Eight battery cells stand side by side in a sheet-metal tray that rides in a cargo robot. At each end of the row, something has to take up the gap to the tray's wall and hold the cells tight.

- Datum: the middle of the end cell's face, which is 130 mm wide and 200 mm high.
- Gap to the wall: 5.25 mm nominal. It varies with the cells' thickness, and they swell as they age.
- The tray's floor bend rises 3 mm above the cell's foot.
- Two nuts stand 2 mm out of the wall, 7.9 mm in diameter, at x = ±45, y = −44 mm.
- Load: 16 kg of cells at 3 g sideways, 470 N.
- It must stay on the wall while cells are lowered past it, and must not conduct.
- Four per robot, 400 a year.

A gap that changes over the cells' life calls for a spring with a large area, which is what foam is. Closed-cell EPDM doesn't conduct or soak up water, and an adhesive back holds it to the wall during assembly.

I take 8 mm foam. In the 5.25 mm gap it is squeezed by 34%, so it keeps pressing if the cells are a little thin and can still yield when they swell. The 470 N spread over about 24,500 mm² is only 19 kPa.

The pad is as wide as the cell, 130 mm, but 190 mm high. Ending 5 mm above the cell's foot, it stays clear of the tray's bend and lies flat.

Two 12 mm holes clear the nuts, which would otherwise make hard spots against the can. A simple steel-rule die cuts outline and holes in one stroke.

The model, in FreeCAD:

```python
"""Cell pad."""

import FreeCAD as App
import Part
from FreeCAD import Vector

THIN = 3
DOOR_X = 312
SLIDE_X = 310
SLIDE_Z = 60
DRAWER_HOLES = (35, 125, 215)
CELL_L = 130
CELL_H = 200
LINER_T = 1
CRUSH = 17
CELL_X = DOOR_X - CRUSH - CELL_L / 2
CELL_Z = THIN + LINER_T
PAD_T = 8


def plate(length, width, thick, corner, *hole_sets):
    """A flat plate with round corners; each set of holes is (diameter, places)."""
    part = Part.makeBox(length, width, thick, Vector(-length / 2, -width / 2, 0))
    if corner:
        upright = [e for e in part.Edges if e.BoundBox.ZLength > thick / 2]
        part = part.makeFillet(corner, upright)
    for diameter, places in hole_sets:
        for x, y in places:
            part = part.cut(Part.makeCylinder(diameter / 2, thick + 2, Vector(x, y, -1)))
    return part


SLIDE_SCREW_X = [SLIDE_X - x for x in DRAWER_HOLES[:2]]
PAD_L, PAD_H, PAD_CORNER, PAD_HOLE = CELL_L, CELL_H - 10, 5, 12
PAD_HOLES = [(x - CELL_X, SLIDE_Z - CELL_Z - CELL_H / 2) for x in SLIDE_SCREW_X]

result = plate(PAD_L, PAD_H, PAD_T, PAD_CORNER, (PAD_HOLE, PAD_HOLES))
Part.show(result)
```
